Behind a hot ceramic block in an air heater there is a gap of 2.0 mm to a steel back plate. Design the spring that fills it and pushes the block forward.

Take the middle of the plate as datum. The plate is flat for 27.5 mm to left and right, and there is 17.4 mm of height above and below. Two pegs, 3 mm in diameter and 0.45 high, stand on it 7.25 mm above and below the middle to locate the spring. The block's back is flat over the same length.

Force at the 2.0 mm gap: at least 30 N. When hot, the block moves back by 0.5 mm, and the force must stay under 60 N. Before fitting, the block stands 0.7 mm further forward and must still be pushed. The plate is cooled by the frame; the block may approach 450 °C. Yearly need: 40,000.

The hot side decides the shape. A flat seat lies on the cool plate, and two 22 mm wings rise at 4° to touch the block only at their crests, where bending stress is nil. The tips turn back so that no edge digs into the ceramic.

The material is hard 301 spring strip, 29 x 0.5 mm, blanked and then formed on a multi-slide. As a beam between crests 50 mm apart, bent over the 6 mm seat, it has 12 x 190,000 x 0.302 / (22² x 62) = 23 N/mm. It is formed 1.6 mm higher than it sits, which gives 37 N cold and 48 N hot. With the block 0.7 mm forward, 0.9 mm of preload remains.

Two 3.2 mm holes fit the pegs, which end below the strip's surface. Through the holes the hot stress is 24 x 22 x 6 / (22.6 x 0.5²) = 560 MPa, against 440 MPa over the full width.

CAD program (OpenSCAD, mm):

```openscad
// Wave spring.

$fn = 96;

ROW_PITCH = 14.5;
PEG_HOLE = 3.2;
SPRING_W = 29;
SPRING_T = 0.5;
SEAT_L = 6;
// as fitted
WING_L = 22;
WING_ANGLE = 4;
TIP_L = 2;
CREST_R = 10;
SEAT_R = 4;

ARC_STEPS = 8;

function arc(centre, r, from, to) = [
    for (i = [0 : ARC_STEPS])
        let (a = from + (to - from) * i / ARC_STEPS)
        centre + r * [cos(a), sin(a)]
];

function reversed(points) = [for (i = [len(points) - 1 : -1 : 0]) points[i]];

// Middle line of the wave spring as fitted, shifted by d towards its +y side:
// the seat bears on y = 0, the two crests point to -y.
function spring_path(d = 0) =
    let (
        x = SEAT_L / 2,
        y = -SPRING_T / 2,
        slope = tan(WING_ANGLE),
        crest_x = x + WING_L,
        crest_y = y - WING_L * slope,
        // distance from the seat corner to the ends of its arc
        seat_t = SEAT_R * tan(WING_ANGLE / 2),
        half = concat(
            arc([x - seat_t, y - SEAT_R], SEAT_R + d, 90, 90 - WING_ANGLE),
            arc([crest_x, crest_y + CREST_R / cos(WING_ANGLE)], CREST_R - d,
                270 - WING_ANGLE, 270 + WING_ANGLE),
            [[crest_x + TIP_L, crest_y + TIP_L * slope]
                + d * [-sin(WING_ANGLE), cos(WING_ANGLE)]]
        )
    )
    concat([for (p = reversed(half)) [-p[0], p[1]]], half);

module spring() {
    linear_extrude(height = SPRING_W, center = true)
        polygon(concat(
            spring_path(-SPRING_T / 2),
            reversed(spring_path(SPRING_T / 2))
        ));
}

module peg_holes() {
    for (z = [-ROW_PITCH / 2, ROW_PITCH / 2])
        translate([0, 0, z])
            rotate([90, 0, 0])
                cylinder(h = 4 * SPRING_T, d = PEG_HOLE, center = true);
}

difference() {
    spring();
    peg_holes();
}
```
